Please design a servo motor's rotor shaft. Positions are from the mounting face, positive to the rear.

The driven hub needs a 1:10 taper, 11 mm at -13 and ending at -29, an M6 end to -39, and a 3 x 5 Woodruff key (13 mm disc) at -21. A 15 mm lip seal sits from -3 to 4. A 6003 bearing sits from 7 to 17, with a 17 x 1 circlip before it, and a 6202 from 76 to 87. Three stainless plates, bored 19 H7 with a flat 9 mm from the axis, carry the core from 22.5 to 62.5; it comes on from the front. An encoder hub, bored 10 H7 with a flat 4.5 mm from the axis on the same side, sits from 91.9 to 94.9. The key lies a quarter turn from the flats.

Loads: 3 N m, and 245 N across at -29. Speed 3000 rpm, rotor up to 120 °C.

Everything but the key slides on from one end or the other, so the diameters fall both ways from a 21 mm collar. The collar stops the core at 62.5 and the rear bearing at 76.

C45 is turned from both ends, then ground on the seats and the taper. The worst plain section is the 11 mm root at -11: 245 x 18 / 131 = 34 MPa.

The core's seat is 19.04 mm. Stainless plates grow about 0.01 mm more than the shaft over 100 K, and even the widest bore, 19.021 mm, still grips. The encoder hub's seat is 10.03 for a press fit, and the bearing seats are 0.005 over size.

Both flats are milled 0.02 mm deeper than those in the bores, so that the parts go on. The key seat is milled in the same holding, which keeps the angle between them. The circlip's groove is 1.1 wide and 16.2 across.

The model, in CadQuery:

```python
"""Shaft."""

import cadquery as cq

FRONT_L = 25
STACK_L = 35
S_STACK = FRONT_L
LEAD_IN = 0.5
PILOT_H = 3
SEAL = (15, 28, 7)  # bore, outside, width
FRONT_BEARING = (17, 35, 10)
REAR_BEARING = (15, 35, 11)
S_SEAL, SEAL_ROOM = -PILOT_H, 0.6  # the seal lies flush with the pilot, and clear of the shaft's step behind it
S_FRONT_BEARING = 7
S_KEEPER = S_FRONT_BEARING + FRONT_BEARING[2]
POLE_T = 1
POLE_SHEETS = 17
POLE_L = POLE_SHEETS * POLE_T  # the strip is held to 0.02, a stack to 0.35
END_PLATE_T = 2
CORE_BORE = 19
CORE_L = 2 * POLE_L + 3 * END_PLATE_T
S_CORE = S_STACK + (STACK_L - CORE_L) / 2
CORE_FLAT, HUB_FLAT, FLAT_PLAY = 9, 4.5, 0.02
TAPER_D, TAPER_L, S_TAPER_END, S_TIP, THREAD_D = 11, 16, -29, -39, 6  # the nut is full with a hub that overhangs by 1 and its washer
S_TAPER = S_TAPER_END + TAPER_L
S_STEP, COLLAR_D = -11, 21
KEY_W = 3
KEY_D = 13
KEY_DEPTH = 3.8
KEY_SEAT_W = KEY_W - 0.02  # P9
S_KEY = S_TAPER_END + TAPER_L / 2
KEY_CENTRE = (TAPER_D - TAPER_L / 20) / 2 - KEY_DEPTH + KEY_D / 2
CLIP_GROOVE_W = 1.1
CLIP_GROOVE_D = 16.2
SHRINK, PRESS, SEAT_FIT = 0.04, 0.03, 0.005  # the shaft is so much larger than end plates, hubs and bearings (k5)
S_REAR_BEARING = 76
HUB_BORE = 10
HUB_T = 3
FLOAT = 0.3
S_SLIDER = 92.2
S_MOTOR_HUB = S_SLIDER - FLOAT
FAR = 70  # beyond every corner


def shaft_flat(flat, z0, z1):
    """What the mill takes from a seat, to suit the flat in a bore."""
    return cq.Workplane("XY", origin=(flat - FLAT_PLAY, 0, z0)).box(FAR, 2 * FAR, z1 - z0, centered=(False, True, False))


def ring(bore, outside, z0, z1):
    return cq.Workplane("XY", origin=(0, 0, z0)).circle(outside / 2).circle(bore / 2).extrude(z1 - z0)


def step_up(r, z, edge=LEAD_IN):
    return [(r - edge, z), (r, z + edge)]


def step_down(r, z, edge=LEAD_IN):
    return [(r, z - edge), (r - edge, z)]


R_SEAL, R_FRONT, R_CORE = SEAL[0] / 2, (FRONT_BEARING[0] + SEAT_FIT) / 2, (CORE_BORE + SHRINK) / 2
R_REAR, R_HUB, R_TAPER_END = (REAR_BEARING[0] + SEAT_FIT) / 2, (HUB_BORE + PRESS) / 2, (TAPER_D - TAPER_L / 10) / 2
S_CLIP_LAND, S_COLLAR, S_SHAFT_END = S_SEAL + SEAL[2] + SEAL_ROOM, S_CORE + CORE_L, S_MOTOR_HUB + HUB_T
SHAFT_FRONT = [*step_up(THREAD_D / 2, S_TIP, 0.7), (THREAD_D / 2, S_TAPER_END), (R_TAPER_END, S_TAPER_END), (TAPER_D / 2, S_TAPER), (TAPER_D / 2, S_STEP),
               (R_SEAL - 0.7, S_STEP), (R_SEAL, S_STEP + 1.5), (R_SEAL, S_CLIP_LAND), *step_up(R_FRONT, S_CLIP_LAND, 0.3), (R_FRONT, S_KEEPER),
               *step_up(R_CORE, S_KEEPER, 0.3), (R_CORE, S_COLLAR), *step_up(COLLAR_D / 2, S_COLLAR, 0.2)]
SHAFT_REAR = [*step_down(COLLAR_D / 2, S_REAR_BEARING, 0.3), (R_REAR, S_REAR_BEARING), *step_down(R_REAR, S_MOTOR_HUB), (R_HUB, S_MOTOR_HUB), *step_down(R_HUB, S_SHAFT_END, 0.3)]

key_disc = cq.Workplane("YZ", origin=(0, KEY_CENTRE, S_KEY)).circle(KEY_D / 2).extrude(KEY_SEAT_W / 2, both=True)

result = (
    cq.Workplane("XZ")
    .polyline([(0, S_TIP), *SHAFT_FRONT, *SHAFT_REAR, (0, S_SHAFT_END)])
    .close()
    .revolve(360, (0, 0, 0), (0, 1, 0))
    .cut(ring(CLIP_GROOVE_D, COLLAR_D, S_FRONT_BEARING - CLIP_GROOVE_W, S_FRONT_BEARING))
    .cut(key_disc)
    .cut(shaft_flat(CORE_FLAT, S_KEEPER, S_COLLAR))
    .cut(shaft_flat(HUB_FLAT, S_MOTOR_HUB, S_SHAFT_END))
)
```
